A robot's main power, signals and air enter through a plate on the back of its base. Measured from the plate's centre, the cast box behind has an opening 236 by 106 mm and a rim 280 by 135, which the casting's draft narrows to 275 at the top. Its M5 threads are at x ±64 and ±128, y ±59.5.

The plate carries:
- an encoder inlet: body 35 × 65, flange 43 × 93, M4 at 32 × 83
- a power inlet: body 35 × 85, flange 43 × 113, M4 at 32 × 103
- a battery hatch, 80 × 104, M4 at 68 × 80; the parts on its back need a window of 58 × 96
- a user socket, thread 20, cap 36 across
- an air union, thread 14
- an M4 earth point inside

Fitters push and pull the plugs by hand, about 100 N. Dust and oil mist. 1,500 a year.

The row of flanges sets the layout. The hatch goes at x -80, the encoder inlet at -17 and the power inlet at 36, all at mid-height. That leaves 1.5 mm between hatch and encoder flange, and 10 between the inlets. User socket, air union and earth point stand in a column at x 88.

The plate is 272 × 130, just inside the rim. It is 4 mm thick, so an M4 thread has more than five turns in it and nothing needs a nut behind, except the two bulkhead fittings.

Laser-cut S235 suits a flat piece with so many openings, and a change of connector changes only the cutting path and the places of its M4 threads. Windows and clearance holes are cut; the M4 holes are drilled and tapped afterwards. The plate is painted, but the earth point stays bare for a good contact.

CAD program (CadQuery, mm):

```python
"""Connector plate."""

import cadquery as cq

CLEARANCE = {5: 5.5}  # ISO 273, medium


def grid_of(us, vs):
    return [(u, v) for u in us for v in vs]


PANEL_SIZE, PANEL_T = (272, 130), 4
PANEL_SCREWS = grid_of((-128, -64, 64, 128), (-59.5, 59.5))

# Heavy-duty bulkhead connectors: place, cut-out and the pitch of the screws
ENCODER_INLET = dict(at=(-17, 0), cut=(36, 66), pitch=(32, 83))  # size 10B with sockets
POWER_INLET = dict(at=(36, 0), cut=(36, 86), pitch=(32, 103))  # size 16B with pins: neither cable fits the other's inlet
INLETS = (ENCODER_INLET, POWER_INLET)
BASE_USER_SOCKET, BASE_AIR_INLET, EARTH_SPOT = (88, 28), (88, -8), (88, -38)
HATCH_AT = (-80, 0)
HATCH_WINDOW = (58, 96)
HATCH_SCREWS = grid_of((-34, 34), (-40, 40))
PANEL_SOCKET_HOLES = [
    (inlet["at"][0] + a * inlet["pitch"][0] / 2, inlet["at"][1] + b * inlet["pitch"][1] / 2)
    for inlet in INLETS
    for a, b in grid_of((-1, 1), (-1, 1))
]
PANEL_HATCH_HOLES = [(HATCH_AT[0] + a, HATCH_AT[1] + b) for a, b in HATCH_SCREWS]
USER_SOCKET_D = 20
AIR_UNION_D = 14


def rounded_plate(at, size, radius):
    """A plate of the panel's thickness with rounded corners."""
    return (
        cq.Workplane("XY")
        .center(*at)
        .rect(*size)
        .extrude(PANEL_T)
        .edges("|Z")
        .fillet(radius)
    )


plate = rounded_plate((0, 0), PANEL_SIZE, 4).cut(rounded_plate(HATCH_AT, HATCH_WINDOW, 2))
for inlet in INLETS:
    plate = plate.cut(rounded_plate(inlet["at"], inlet["cut"], 2))

for spots, diameter in (
    (PANEL_SCREWS, CLEARANCE[5]),
    ([BASE_USER_SOCKET], USER_SOCKET_D + 0.5),
    ([BASE_AIR_INLET], AIR_UNION_D + 0.5),
    (PANEL_SOCKET_HOLES + PANEL_HATCH_HOLES + [EARTH_SPOT], 4),  # tapped M4
):
    plate = (
        plate.faces(">Z")
        .workplane(origin=(0, 0, PANEL_T))
        .pushPoints(spots)
        .hole(diameter)
    )

result = plate
```
